A drain coupling on a coolant manifold needs the valve that keeps it shut until a service hose is plugged on. Measured back from the coupling's tip, its bore is 7.24 mm for 4 mm, with a lead-in to 7.8 mm at the inner end, and then 9 mm. Shut, the valve's face is flush with the tip. The hose's fixed stem pushes it in by 10.4 mm, and it must stop at 11.2 mm against a flat ring at 49.4 mm. A spring of 8.6 mm outside and 6.8 mm inside diameter stands on that ring and is 30 mm long when shut, pushing with 17 N. Coolant arrives only through the ring's 5 mm hole, at 20.7 bar at worst. Make 2,000 a year.

The spring fills the space round the valve, so the coolant has to go through the middle. I turn the poppet from 316 bar with a 4.8 mm bore from the back, stopping 5 mm short of the front face. Two flats milled behind the head leave a 3.6 mm web. As this is narrower than the bore, the flats cut it open and let coolant out round the head.

The head is 7.14 mm, with an O-ring groove that squeezes a 1.5 mm cord by 12% in the 7.24 mm bore. Behind it an 8.8 mm body guides the poppet in the 9 mm bore. The ends of the web meet the step at 4 mm and stop it flush. Spring and pressure together push about 100 N there.

A 6.4 mm tail centres the spring, whose end bears on the shoulder 19.4 mm back. The tail ends at 38.2 mm, exactly 11.2 mm short of the ring, and so becomes the inner stop.

The part in CadQuery (millimetres):

```python
"""Poppet, drawn shut; z rises towards the coupling's tip, which is at z = 35.4."""

import cadquery as cq

RING_GROOVE_W = 2
HEAD_D = 7.14
ENGAGEMENT = 29.4
STROKE = 10.4
SOCKET_L = 40
VALVE_FACE = SOCKET_L - ENGAGEMENT + STROKE
HEAD_L = 4
HEAD_GROOVE = 4.6
SLEEVE_TRAVEL = 11.2
SPRING_L = 30
SPRING_TOP = VALVE_FACE - HEAD_L - 1
SPRING_FOOT = SPRING_TOP - SPRING_L
DRAIN_HEX = 6
DRAIN_TIP = DRAIN_HEX + ENGAGEMENT
POPPET_D = 8.8
POPPET_TAIL = 6.4
POPPET_BORE = 4.8
POPPET_TRAVEL, POPPET_WEB, POPPET_WINDOW = SLEEVE_TRAVEL, 3.6, 6


def land(d, low, high, below=0.3, above=0.3):
    """A diameter with a chamfer at each end; a negative chamfer opens a bore."""
    return list(dict.fromkeys([(d - 2 * below, low), (d, low + abs(below)), (d, high - abs(above)), (d - 2 * above, high)]))


def groove(d, root, middle, width=RING_GROOVE_W):
    return [(d, middle - width / 2), (root, middle - width / 2), (root, middle + width / 2), (d, middle + width / 2)]


def valve_head(face):
    """The poppet's flat-faced head, with its O-ring groove."""
    return [(HEAD_D, face - HEAD_L), *groove(HEAD_D, HEAD_GROOVE, face - HEAD_L / 2), (HEAD_D, face - 0.2), (HEAD_D - 0.4, face)]


POPPET_END = SPRING_FOOT + POPPET_TRAVEL
POPPET_OUT = land(POPPET_TAIL, POPPET_END, SPRING_TOP, 0.2, 0) + land(POPPET_D, SPRING_TOP, DRAIN_TIP - HEAD_L, 0, 0) + valve_head(DRAIN_TIP)
POPPET_IN = [(POPPET_BORE, POPPET_END), (POPPET_BORE, DRAIN_TIP - HEAD_L - 1)]


def section(outline):
    """The half section between an outline and the z axis."""
    points = [(0, outline[-1][1]), (0, outline[0][1]), *dict.fromkeys((d / 2, z) for d, z in outline)]
    return cq.Workplane("XZ").polyline(points).close()


def turned(outside, bore):
    """A turned piece."""
    piece = section(outside).revolve(360, (0, 0, 0), (0, 1, 0))
    return piece.cut(section(bore).revolve(360, (0, 0, 0), (0, 1, 0)))


# two flats open the bore
windows = (
    cq.Workplane("XY", origin=(0, 0, DRAIN_TIP - HEAD_L - POPPET_WINDOW / 2))
    .rarray(1, POPPET_WEB + POPPET_D, 1, 2)
    .box(POPPET_D, POPPET_D, POPPET_WINDOW, combine=False)
)

poppet = turned(POPPET_OUT, POPPET_IN).cut(windows)

result = poppet
```
